This part holds a belt-driven hydraulic pump beside the frame of a small crawler, and lets the belt be tensioned. 200 are needed a year.

Datum: pump axis at nominal position; forward and up positive, in mm.

- Frame: the flat outer side of a steel box rail, from 125 to 225 below the datum. The rail's rear end is at -10 and it runs forward. The part is welded to this face.
- Pump: its flange lies in the same plane as the rail's face, inboard of the part. It has a 36.5 mm spigot 5 mm long, and M8 threads 50 above and 50 below the axis.
- Tensioning: 12 mm each way, fore and aft.
- Belt: pulls forward with up to 500 N, 41 mm outboard of the part's middle.
- Pulley: on the pump's shaft, 122 mm across, 25 mm outboard of the part; its 44 mm hub comes within 12 mm.
- Hood frame: a flat upright, 6 mm thick, stands against the plane of the rail's face from 45 to 75 behind the datum, and passes the pump's full height.
- Screws are reached from outside, with a flat spanner behind the pulley.
- Oil mist, dust and vibration.

Pump flange and rail face share a plane, so one flat plate joins them. S235, laser-cut at 8 mm, is enough and welds easily. It is also thicker than the spigot is long, so the spigot doesn't stick out toward the pulley.

Three parallel slots give the 12 mm each way: one 37 mm wide for the spigot, two 9 mm wide for the M8 screws. The spigot's slot keeps the pump at its height while it slides. Over a 9 mm slot an M8 head rests on only about 13 mm². At full torque the screw pulls with about 17 kN, so the head would press at 1,300 MPa and sink into the plate. A washer 16 mm across rests on 65 mm² and still presses at 260 MPa, above the 235 MPa at which the plate yields. So each screw has a hardened washer DIN 6340 under its head, 23 mm across and 4 mm thick, which rests on about 210 mm² at 80 MPa. The screws are M8 × 25, which leaves 13 mm for the pump's thread, and they go in before the pulley does. Head and washer stand 9 mm out from the plate, so the spanner has 16 mm left behind the pulley.

The foot overlaps the rail by 80 × 75 mm and starts 10 mm in from the rail's end, which leaves room for a weld there. Where the plate leaves the rail it is 80 mm wide. The belt's 500 N, 125 mm higher, bends it in its plane at 7 MPa. The 41 mm offset twists it at about 13 MPa. Above the foot the plate widens rearward to close the slots, then narrows toward the top. Its rear edge clears the hood frame's upright by only 1 mm, so a jig has to place the plate for welding.

The model, in build123d, holds only the plate, without the bought screws and washers, and still lacks the jig:

```python
"""Pump bracket."""

from math import acos, atan2, cos, degrees, dist, radians, sin, tan
from build123d import *

CUT = Mode.SUBTRACT
CLEAR = {3: 3.4, 4: 4.5, 5: 5.5, 6: 6.6, 8: 9, 10: 11, 12: 13.5, 14: 15.5, 16: 17.5, 20: 22}


def polar(r, angle, about=(0, 0)):
    return (about[0] + r * cos(radians(angle)), about[1] + r * sin(radians(angle)))


def heading(a, b):
    return degrees(atan2(b[1] - a[1], b[0] - a[0]))


def outline(points, radius=0):
    """A closed outline; a third number rounds that corner."""
    flat = [Vector(p[0], p[1]) for p in points]
    corners = []
    for k, p in enumerate(points):
        r = p[2] if len(p) > 2 else radius
        u, v = (flat[k - 1] - flat[k]).normalized(), (flat[(k + 1) % len(flat)] - flat[k]).normalized()
        half = radians(u.get_angle(v)) / 2
        a, b = flat[k] + u * (r / tan(half)), flat[k] + v * (r / tan(half))
        corners.append((a, flat[k] + (u + v).normalized() * (r / sin(half) - r) if r else None, b))
    return closed(corners)


def closed(corners):
    """A face bounded by arcs (start, middle, end) and the lines between them."""
    edges = []
    for (a, middle, b), (c, _, _) in zip(corners, corners[1:] + corners[:1]):
        if middle is not None:
            edges.append(Edge.make_three_point_arc(a, middle, b))
        if (Vector(b) - Vector(c)).length > 1e-6:
            edges.append(Edge.make_line(b, c))
    face = Face(Wire(edges))
    return face if face.normal_at().Z > 0 else -face


def wraps(wheels):
    """For wheels (centre, radius) in anticlockwise order: the angles at which a taut band meets and leaves each."""
    leave = [heading(a, b) - degrees(acos((ra - rb) / dist(a, b))) for (a, ra), (b, rb) in zip(wheels, [*wheels[1:], wheels[0]])]
    return [(leave[k - 1], leave[k - 1] + (leave[k] - leave[k - 1]) % 360) for k in range(len(wheels))]


def hull(wheels, grow=0):
    """The outline of a taut band round the wheels."""
    return closed([tuple(polar(r + grow, t, c) for t in (a, (a + b) / 2, b)) for (c, r), (a, b) in zip(wheels, wraps(wheels))])


def slab(face, z0, z1, mode=Mode.ADD, on=Plane.XY):
    """Extrudes a sketch between two heights."""
    extrude(on.offset(z0) * face, z1 - z0, dir=on.z_dir, mode=mode)


def slot(a, b, width):
    return hull([(a, width / 2), (b, width / 2)])


PUMP_BOLTS, PUMP_TAKE_UP = [(0, -50), (0, 50)], 12  # M8 x 25, on hardened washers 23 x 4 that bridge the slots

with BuildPart() as bracket:
    slab(outline([(0, -200, 6), (80, -200, 6), (80, -120), (40, 68, 16), (-44, 68, 16), (-44, -70, 20), (0, -125)]), 0, 8)
    for width, z in ((37, 0), *((CLEAR[8], z) for _, z in PUMP_BOLTS)):
        slab(slot((-PUMP_TAKE_UP, z), (PUMP_TAKE_UP, z), width), 0, 8, CUT)

result = bracket.part
```
